- Lets a padlock hold a switch handle at OFF. The handle swings past the side wall of a steel box.
- Datum: the wall's outer face, at the shaft's axis. The handle's inner face runs 40 mm out from the wall; at OFF its 10 mm hole stands 75 mm from the axis.
- A seal 60 mm across surrounds the shaft on the wall.
- The shackle is 7 mm thick. It must pass through the handle and back out past its edge.
- Somebody may pull on the locked handle with 250 N at 250 mm from the axis, which puts 830 N on the padlock, along the handle's swing.
- The wall is 2 mm sheet, and the part must not come off from outside while the lock is on.
- Indoors; 600 a year.

The padlock needs a fixed hole close behind the handle's, with room for the shackle to turn back. A hat-shaped bracket gives both: 3 mm S235, laser cut, four bends, zinc plated. Its top stands 37 mm from the wall, so the handle clears it by 3. The hat is open at two sides, and the shackle leaves there. The hole is 12 mm, wider than the handle's, so the two needn't line up exactly.

The legs stand across the handle's length, so the 830 N runs along their 44 mm width. Each leg then sees 830 × 40 / 2 / (3 × 44² / 6) = 17 MPa. Turned a quarter, the same legs would bend on their 3 mm thickness.

Two feet take four 5 mm rivets, which can't be unscrewed. At 28 mm spacing the pull tips the bracket with about 600 N on each of two rivets. The near foot stops 2 mm short of the seal.

CAD program (CadQuery, mm):

```python
"""Lock bracket."""

import cadquery as cq

BRACKET_T = 3
BOX_W = 458
WALL = BOX_W / 2
HANDLE_X = 269
PADLOCK_R = 75
LOCK_RIVETS = [(y, PADLOCK_R + z) for y in (-14, 14) for z in (-33.5, 33.5)]


def pierce(body, plane, points, d, reach=7):
    return body.cut(plane.pushPoints(points).circle(d / 2).extrude(reach, both=True))


def bends(body, xs):
    """Corner edges across the sheet at the given x, leaving out the ends of the feet."""
    return body.edges("|Y").filter(
        lambda e: abs(e.Center().z - PADLOCK_R) < 30
        and any(abs(e.Center().x - x) < 0.01 for x in xs)
    )


top = HANDLE_X - WALL - 3
inner, outer = 20 - BRACKET_T / 2, 20 + BRACKET_T / 2

bracket = (
    cq.Workplane("XZ", origin=(0, 0, PADLOCK_R))
    .polyline([
        (0, -43),
        (BRACKET_T, -43),
        (BRACKET_T, -outer),
        (top, -outer),
        (top, outer),
        (BRACKET_T, outer),
        (BRACKET_T, 43),
        (0, 43),
        (0, inner),
        (top - BRACKET_T, inner),
        (top - BRACKET_T, -inner),
        (0, -inner),
    ])
    .close()
    .extrude(22, both=True)
)

# the inside radius is one thickness
bracket = bends(bracket, (0, top)).fillet(2 * BRACKET_T)
bracket = bends(bracket, (BRACKET_T, top - BRACKET_T)).fillet(BRACKET_T)

bracket = pierce(bracket, cq.Workplane("YZ"), LOCK_RIVETS, 5.2)
bracket = pierce(bracket, cq.Workplane("YZ").workplane(offset=top - BRACKET_T / 2), [(0, PADLOCK_R)], 12)

result = bracket
```
